- Job: the sole of a small walking robot's leg. It must grip desks and smooth floors without marking them.
- It sits on the outer face of a flat, upright paddle, 25 mm wide. Its centre is 8.5 mm above the paddle's lower end.
- The paddle's lower end leans inward, by 6.5° when standing and 20° when walking. The hard end must never touch the floor.
- While the foot is planted, the leg turns above it by up to 28°.
- Load: 2.5 N, put down once every 1.6 s.
- Room: 12 mm outward from the paddle.
- 12,000 a year. Hire units lose feet, so a new one should go on without tools.

EVA foam is soft enough to grip and should leave no marks, though both need a test on real desks. It comes as self-adhesive strip, so a steel-rule die cuts the whole part in one stroke and a spare only has to be peeled, pressed on and dusted with talc where it stays bare.

The foot is a plain disc, 23 mm across, which leaves about 1 mm of the paddle at each side. It reaches 11.5 mm below its centre, 3 mm past the paddle's end. It is 10 mm thick, and because the paddle leans, it stands on its outer edge. At 20° that edge lies 3 × cos 20° + 10 × sin 20° = 6 mm below the paddle's end, and at 6.5° still 4 mm.

The adhesive covers the whole back of the disc, so the 3 mm past the paddle's end would stay sticky and pick up dirt. At 6.5° they are only 10 × sin 6.5° = 1.1 mm above the floor, and the foam sinks under load, so they could touch a desk and mark it. So once a foot is on, this bare adhesive is dusted with talc, which takes away its tack, and the loose powder is wiped off the foot, as it would mark a desk and spoil the grip.

A round rim touches the floor on a small patch, so the leg can turn above it with little scrubbing. It can also be stuck on at any angle, so only its place matters: midway between the paddle's sides and 3 mm past its end.

The model, in CadQuery:

```python
"""Foot, drawn lying flat: z = 0 is the face stuck to the paddle, and z points outward from it."""

import cadquery as cq

FOOT_D = 23
FOOT_T = 10

# adhesive all over z = 0; once fitted, talc on what stays bare
foot = cq.Workplane("XY").circle(FOOT_D / 2).extrude(FOOT_T)

result = foot
```
